- Closes the free end of an alternator, carries the rotor's only bearing and the exciter's stator, and admits all cooling air.
- Distances run outward from the shell's end face.
- Shell: bore 250. Four M8 tie rods on a 282 circle, at 45° to the vertical.
- Exciter stator: 179.9 diameter, from 10 to 35, with four M5 screws on a 168 circle, also at 45°. Its coils, within a 154 diameter, reach 42.5.
- Bearing 6306: 72 diameter, from 50 to 69. Its outer ring must be able to slide 2 outward, yet not creep round when warm.
- The spinning exciter winding, 102 diameter, reaches 46.
- Air arrives through a concentric 190 opening in a wall at 93.5. A foam ring round the opening ends at 78.5.
- Rotor: about 20 kg, half of it carried here, 3,000 rpm, air gap 0.7.
- 400 a year; tooling at most €5,000.

The 0.7 mm air gap depends on how well bearing and shell line up. The spigot (249.94), exciter seat (180) and bearing seat (72.02) are therefore turned in one chucking, gripped on a 90 mm boss outside.

The body is sand-cast A356, which gives ribs, ears and wall in one piece without a costly die.

- **Air:** eight 38 mm holes in the 7 mm end wall narrow to 37.6 mm by their draft, and give about 8 × 1,110 = 8,900 mm². They lie within the 190 mm opening.
- **Exciter:** it sits on four ribs, so air also passes round its outside.
- **Bearing:** the seat is 71 mm out at its floor, 2 mm past the ring. Warmed by 60 K, aluminium outgrows the steel ring by 72 × 11 × 10⁻⁶ × 60 = 0.05 mm, so a groove 76 mm across takes an O-ring that grips it.
- **Hub:** its mouth stops 3 mm short of the spinning winding.
- **Ears:** four, 14 mm thick, take the tie rods.

The part in CadQuery (millimetres):

```python
"""End bracket. The shell's end face lies at z = 300, and z runs outward."""

import math
import cadquery as cq

PITCH = {3: 0.5, 4: 0.7, 5: 0.8, 6: 1, 8: 1.25, 10: 1.5, 12: 1.75}
SAE_OUTSIDE = 356
CORE_D = 250
SHELL_Z = (60, 300)
SPIGOT = 4
TIE_CIRCLE = 282
EAR_T = 14
DRAFT, STOCK = 1.5, 3  # of the castings
CORNERWISE = (4, 45)  # count and first angle of the tie rods and of the exciter's ribs
AIR_INLET_D = 38
AIR_INLETS = (140, 8, 22.5)
EXCITER_Z = (310, 335)
EXCITER_D = 180
DIODE_Z = 286
EXCITER_CIRCLE = 168
EXCITER_THREAD = 12
BEARING_Z, BEARING, END_Z, END_FLOAT = 350, (30, 72, 19), 375, 2  # 6306; the engine's thrust bearing locates the rotor
CREEP_GROOVE = (76, 3.4)
CREEP_Z = BEARING_Z + BEARING[2] / 2


def polar(d, angle):
    return d / 2 * math.cos(math.radians(angle)), d / 2 * math.sin(math.radians(angle))


def bolt_circle(d, count, start=0):
    return [polar(d, start + 360 * k / count) for k in range(count)]


def outline(plane, *corners):
    """A closed wire through corners (u, v) or (u, v, radius); the first corner is sharp."""
    points = [cq.Vector(c[0], c[1], 0) for c in corners]
    wire = plane.moveTo(points[0].x, points[0].y)
    for k in range(1, len(corners)):
        p = points[k]
        if len(corners[k]) > 2:
            r = corners[k][2]
            a, b = (points[k - 1] - p).normalized(), (points[(k + 1) % len(points)] - p).normalized()
            half = a.getAngle(b) / 2
            start, end = p + a * (r / math.tan(half)), p + b * (r / math.tan(half))
            middle = p + (a + b).normalized() * (r / math.sin(half) - r)
            wire = wire.lineTo(start.x, start.y).threePointArc((middle.x, middle.y), (end.x, end.y))
        else:
            wire = wire.lineTo(p.x, p.y)
    return wire.close()


def turned(*profile):
    """Revolves a profile of (radius, z) about the z axis."""
    return outline(cq.Workplane("XZ"), *profile).revolve(360, (0, 0, 0), (0, 1, 0))


def around(body, count, start=0):
    return [body.rotate((0, 0, 0), (0, 0, 1), start + 360 * k / count) for k in range(count)]


def level(z):
    return cq.Workplane("XY", origin=(0, 0, z))


TIE_HOLES, EXCITER_HOLES = bolt_circle(TIE_CIRCLE, *CORNERWISE), bolt_circle(EXCITER_CIRCLE, *CORNERWISE)
CLEAR = {3: 3.4, 4: 4.5, 5: 5.5, 6: 7, 8: 9, 10: 11}
SPIGOT_R = (CORE_D - 0.06) / 2


def blind_thread(d, depth, point=118):
    """A tapped hole up from the origin, drilled three pitches deeper."""
    core, drilled = round(d - PITCH[d] + 0.01, 1) / 2, depth + 3 * PITCH[d]
    return turned((0, 0), (d / 2, 0), (d / 2, depth), (core, depth), (core, drilled), (0, drilled + core / math.tan(math.radians(point / 2))))


BRACKET_RIM = [(SPIGOT_R - 1, SHELL_Z[1] - SPIGOT), (SPIGOT_R, SHELL_Z[1] - SPIGOT + 1), (SPIGOT_R, SHELL_Z[1], 0.4)]
EXCITER_NEST = [(EXCITER_D / 2 + 1, EXCITER_Z[0] - 2), (EXCITER_D / 2, EXCITER_Z[0] + 2), (EXCITER_D / 2, EXCITER_Z[1])]
BEARING_NEST = [(BEARING[1] / 2 + 1, BEARING_Z - 2), (BEARING[1] / 2 + 0.01, BEARING_Z + 0.5), (BEARING[1] / 2 + 0.01, BEARING_Z + BEARING[2] + END_FLOAT, 0.4)]  # H7: the outer ring slides
BRACKET_GRIP, BRACKET_EARS = [(44, END_Z + 6), (45, END_Z + 5), (45, END_Z + 0.5, 0.4)], [(132.5, SHELL_Z[1] + EAR_T + 3), (132.5, SHELL_Z[1] + EAR_T, 0.4)]
BRACKET_PARTING = SHELL_Z[1] - STOCK
BRACKET_DOME = [(SPIGOT_R + STOCK - 0.2, BRACKET_PARTING - SPIGOT), (SPIGOT_R + STOCK, BRACKET_PARTING, 2), (132, BRACKET_PARTING), (131.5, BRACKET_PARTING + 19, 6), (105, BEARING_Z + 2, 10),
                (104.5, END_Z, 8), (48.2, END_Z, 2.5), (48, END_Z + 8), (0, END_Z + 8)]


def end_bracket_casting():
    rim, floor, bore = BRACKET_PARTING, END_Z - 7, BEARING[1] / 2 - STOCK
    rib_foot = EXCITER_Z[0] - 1
    rib = [(EXCITER_D / 2 - STOCK + 0.5, rib_foot), (122, rib_foot), (122, rim + 21), (101, BEARING_Z), (101, END_Z - 2), (77, END_Z - 2), (78, EXCITER_Z[1] - STOCK), (EXCITER_D / 2 - STOCK, EXCITER_Z[1] - STOCK)]
    web = (
        cq.Workplane("XZ").polyline(rib).close().extrude(10, both=True)
        .intersect(cq.Workplane("YZ", origin=(70, 0, 0)).polyline([(-6, rim), (6, rim), (8, END_Z), (-8, END_Z)]).close().extrude(55))
    )
    casting = turned((117, rim - SPIGOT), *BRACKET_DOME, (0, END_Z - 2), (bore - 0.5, END_Z - 2, 3), (bore, BEARING_Z - 1), (45, BEARING_Z - 1, 2), (45.5, floor, 4),
                     (97.5, floor, 4), (98, BEARING_Z - 1, 10), (116.3, rim + 26, 8))
    for body in around(web, *CORNERWISE):  # ribs that carry the exciter
        casting = casting.union(body)

    def rib_root(edge):
        """Whether a rib meets the dome's inside along this edge."""
        kind, z = edge.geomType(), edge.Center().z
        if kind == "LINE":
            return abs(z - floor) < 0.01
        if kind == "CIRCLE":
            return abs(z - rib_foot) < 0.01
        return True

    casting = casting.edges().filter(rib_root).fillet(3)
    ear = outline(level(rim), (120, -26), (TIE_CIRCLE / 2 + 14, -10, 12), (TIE_CIRCLE / 2 + 14, 10, 12), (120, 26)).extrude(SHELL_Z[1] + EAR_T + 1.5 - rim, taper=DRAFT)
    for body in around(ear, *CORNERWISE):
        casting = casting.union(body)
    inlets = level(END_Z).pushPoints(bolt_circle(*AIR_INLETS)).circle(AIR_INLET_D / 2).extrude(floor - END_Z, taper=DRAFT)
    return casting.cut(inlets)


def turn_away(profile, r, z):
    """What lies between a profile, a radius and a level."""
    return turned((profile[0][0], z), *profile, (r, profile[-1][1]), (r, z))


bracket = (
    end_bracket_casting()
    .intersect(level(BRACKET_RIM[0][1]).circle(SAE_OUTSIDE / 2).extrude(BRACKET_GRIP[0][1] - BRACKET_RIM[0][1]))
    .cut(turn_away(BRACKET_GRIP, 60, END_Z + 10))
    .cut(turn_away(BRACKET_EARS, SAE_OUTSIDE / 2, END_Z))
    .cut(turn_away(BRACKET_RIM, SAE_OUTSIDE / 2, DIODE_Z))
    .cut(turn_away(EXCITER_NEST, 60, DIODE_Z))
    .cut(turn_away(BEARING_NEST, 0, DIODE_Z))
    .cut(level(CREEP_Z - CREEP_GROOVE[1] / 2).circle(CREEP_GROOVE[0] / 2).extrude(CREEP_GROOVE[1]))
    .cut(level(SHELL_Z[1]).pushPoints(TIE_HOLES).circle(CLEAR[8] / 2).extrude(END_Z - SHELL_Z[1]))
)
thread = blind_thread(5, EXCITER_THREAD)
for x, y in EXCITER_HOLES:
    bracket = bracket.cut(thread.translate((x, y, EXCITER_Z[1])))

result = bracket
```
